A toothed belt in a robot's forearm turns the tool axis, with a 4:1 reduction from a 16-tooth pulley. Design the large pulley. The belt is S4.5M, 6 mm wide. The peak torque is 3.8 N m, both ways, at up to 600 rpm.

Datum: the shoulder on the shaft, outward positive. The 14 mm seat is 7.7 mm long and ends the shaft. It has a 5 mm key, 6 mm long, standing 2 mm proud. At 0 lies the face of a bearing's inner ring. Screw heads on a 71 mm circle round the shaft rise to 1.2 mm. The belt runs from 3.3 to 9.3 mm. The inside of the cover is at 14.5 mm. A washer 22 mm across and 3 mm thick, under an M4 screw with a 2.2 mm head, holds the pulley on. 400 a year.

A ratio of 4:1 from 16 teeth means 64 teeth, 90.9 mm over the tips. Aluminium 6061-T6 is quick to mill and strong enough for the belt. The body is turned, the grooves milled and the keyway broached, which needs no mould.

A 23 mm hub, 2 mm high, lifts the disc 0.8 mm clear of the screw heads. Next comes a 1 mm flange of 96 mm, which keeps the belt off them, then 8 mm of teeth for the 6 mm belt.

The bore is 8 mm long on a 7.7 mm seat, so the washer clamps the pulley and not the shaft's end. The washer lies in a recess 3 mm deep and 78 mm wide, which also saves weight; the screw head then ends 1.3 mm under the cover. Without the clamp, the key would bear 3.8 / 0.007 = 543 N on 2 × 6 mm, or 45 MPa, which aluminium stands.

The model, in FreeCAD:

```python
"""T input pulley."""

import math
import FreeCAD as App
import Part
from FreeCAD import Vector

X, Z = Vector(1, 0, 0), Vector(0, 0, 1)

KEYS = {14: (5, 3)}  # DIN 6885 keys by shaft: width, depth in the shaft
BELT_PITCH = 4.5
T_LARGE_TEETH = 64
BELT_TOOTH, PITCH_LINE, GROOVE_FLANK, GROOVE_TIP = 2.93, 0.38, 3, 0.5
GROOVE_BOTTOM = 1.1  # round, and 0.2 clear of the tooth
PITCH_ACROSS = T_LARGE_TEETH * BELT_PITCH / math.pi
TIPS = round(PITCH_ACROSS - 2 * PITCH_LINE, 2)

# steps (diameter, length) from z = 0 up, outside and in the bore
outside = [(23, 2), (96, 1), (TIPS, 8)]
inside = [(14, 8), (78, 3)]
edge = 0.3
length = sum(step[1] for step in outside)


def half_section():
    """The corners (radius, z) of the turned piece, up the outside and down the bore, with its edges broken."""
    hub, flange, rim = (diameter / 2 for diameter, _ in outside)
    bore, recess = (diameter / 2 for diameter, _ in inside)
    z1 = outside[0][1]
    z2 = z1 + outside[1][1]
    floor = inside[0][1]
    return [
        (hub - edge, 0), (hub, edge), (hub, z1),
        (flange - edge, z1), (flange, z1 + edge), (flange, z2 - edge), (flange - edge, z2),
        (rim, z2), (rim, length - edge), (rim - edge, length),
        (recess + edge, length), (recess, length - edge), (recess, floor),
        (bore + edge, floor), (bore, floor - edge), (bore, edge), (bore + edge, 0),
    ]


def keyway_reach(bore):
    width, depth = KEYS[bore]
    return bore / 2 + width - depth + 0.2


def groove_arcs():
    """The arcs (start, middle, end) of the pulley groove that lies on +x: tip, flank, bottom, flank, tip."""
    pitch, rounding, apart = PITCH_ACROSS / 2, TIPS / 2 - GROOVE_TIP, GROOVE_FLANK + GROOVE_TIP
    flank = Vector(math.sqrt(pitch ** 2 - (BELT_TOOTH / 2) ** 2), -BELT_TOOTH / 2, 0)
    bottom = Vector(flank.x - math.sqrt((GROOVE_FLANK - GROOVE_BOTTOM) ** 2 - flank.y ** 2), 0, 0)
    angle = math.atan2(flank.y, flank.x) + math.acos((pitch ** 2 + rounding ** 2 - apart ** 2) / (2 * pitch * rounding))
    outward = Vector(math.cos(angle), math.sin(angle), 0)
    tip, land = outward * rounding, outward * (TIPS / 2)
    lip, foot = (flank + (centre - flank).normalize() * GROOVE_FLANK for centre in (tip, bottom))
    half = [(a, centre + ((a + b) * 0.5 - centre).normalize() * radius, b)
            for a, b, centre, radius in ((land, lip, tip, GROOVE_TIP), (lip, foot, flank, GROOVE_FLANK))]
    other = [tuple(Vector(point.x, -point.y, 0) for point in arc[::-1]) for arc in half[::-1]]
    return [*half, (foot, bottom - X * GROOVE_BOTTOM, other[0][0]), *other]


corners = [Vector(r, 0, z) for r, z in half_section()]
part = Part.Face(Part.makePolygon(corners + corners[:1])).revolve(Vector(0, 0, 0), Z, 360)

bore = inside[0][0]
width = KEYS[bore][0]
part = part.cut(Part.makeBox(keyway_reach(bore), width, length, Vector(0, -width / 2, 0)))

arcs = groove_arcs()
first, last = arcs[0][0], arcs[-1][-1]
edges = [Part.Arc(*arc).toShape() for arc in arcs]
edges += Part.makePolygon([last, last * 1.1, first * 1.1, first]).Edges
depth = outside[-1][1]
groove = Part.Face(Part.Wire(edges)).extrude(Z * depth)
groove.translate(Z * (length - depth))

grooves = [groove.rotated(Vector(0, 0, 0), Z, 360 * k / T_LARGE_TEETH) for k in range(T_LARGE_TEETH)]
result = part.cut(grooves)
Part.show(result)
```
